The exhaust silencer of a vacuum pump is a horizontal tube, and both its ends have to be closed for good.

- Datum: the tube's axis and end face. The tube is 76.2 mm outside and 73.2 mm inside.
- Pressure inside: up to 1 bar above the room.
- One of the two closures also carries an M8 stud, 26 mm below the axis, by which that end of the silencer hangs. It bears about 8 N, 16 mm out from the closure.
- Hot exhaust of air, nitrogen and water vapour, which may condense here after a stop.
- Gas-tight, with no seal to replace.
- 3,000 a year, both ends alike.

A flat disc is enough at this pressure, so no dished end has to be pressed. It is laser-cut from 2 mm sheet in 304, which withstands condensate and can be welded to a stainless tube.

Its diameter is the tube's own 76.2 mm. The disc lies on the end face, covers the 1.5 mm wall completely and leaves an outside corner where one weld runs right round.

If the edge is taken as free to tilt, which is the worse case, 1 bar bends the disc to 1.24 x 0.1 MPa x (36.6 / 2)² = 42 MPa. That is a small part of the yield strength of 304, about 200 MPa.

The stud is welded to the plain surface of one disc, so both ends use the same blank without a hole that could leak. Its 8 N at 16 mm makes only 0.13 N m.

The model, in FreeCAD:

```python
"""Silencer cap."""

import FreeCAD as App
import Part
from FreeCAD import Vector

DISC_T = 2
SILENCER_D = 76.2

result = Part.makeCylinder(SILENCER_D / 2, DISC_T)
Part.show(result)
```
